A thin metal sheet keeps petrol vapour in an aircraft's tank bay away from its batteries. Five cables have to pass through the sheet, and the openings round them must be closed.

- Cables: 4 mm in diameter, in one level row at -60, -30, 0, 30 and 60 mm from the middle.
- Holes in the sheet: 8 mm, on the same centres.
- The sheet is flat for at least 30 mm all round the row, on the tank side, where the closure goes.
- The cables shake with the engine and must not chafe on the sheet's edges.
- Petrol vapour and now and then a splash, from -10 to 40 °C.
- No pressure difference to speak of.
- 20 a year.

A closure that touches petrol and has to hold moving cables should be a fuel-proof rubber, so NBR. One strip for all five cables is quicker to fit than five grommets, and it can be cut flat by laser without a mould.

The strip is 3 mm thick. Its holes are 3.5 mm, while those in the sheet are 8 mm. The rubber therefore centres each cable with 2 mm of air to the metal edge, and it can't chafe.

Holes of the cables' own size, 4 mm, would have no squeeze on them, and the least play would let vapour through to the batteries. At 3.5 mm the rubber is stretched by 0.5 mm round each cable, and grips it.

Beyond the sheet's holes the strip reaches 8 mm further on every side. That is the land for the glue, and it sets the outline at 144 x 24 mm. The corners have a 6 mm radius, so that they don't start to peel.

The model, in build123d:

```python
"""Aerial seal."""

from functools import cache
from build123d import *

AERIAL_WAY, SEAL_T, SEAL_LAP = ((-60, -30, 0, 30, 60), 790, 4), 3, 8  # five cables through it: each x, z, diameter; rubber seals round the cables
SEAL_GRIP = 0.5  # the seal's holes are so much smaller than the cables


def side_plate(corners, holes, thickness):
    """A plate in the XZ plane with rounded corners (x, z, radius) and round holes (x, z, diameter)."""
    with BuildPart() as plate:
        with BuildSketch(Plane.XZ) as outline:
            Polygon(*(c[:2] for c in corners), align=None)
            for x, z, r in (c for c in corners if len(c) > 2):
                fillet(outline.vertices().sort_by_distance(Vector(x, z, 0))[0], r)
            for x, z, d in holes:
                with Locations((x, z)):
                    Circle(d / 2, mode=Mode.SUBTRACT)
        extrude(amount=thickness / 2, both=True)
    return plate.part


@cache
def make_aerial_seal():
    """Closes the sheet's holes round the cables, and grips each cable."""
    places, _, d = AERIAL_WAY
    half, high = places[-1] + d + SEAL_LAP, d + SEAL_LAP
    return side_plate([(-half, -high, 6), (half, -high, 6), (half, high, 6), (-half, high, 6)], [(x, 0, d - SEAL_GRIP) for x in places], SEAL_T)


result = make_aerial_seal()
```
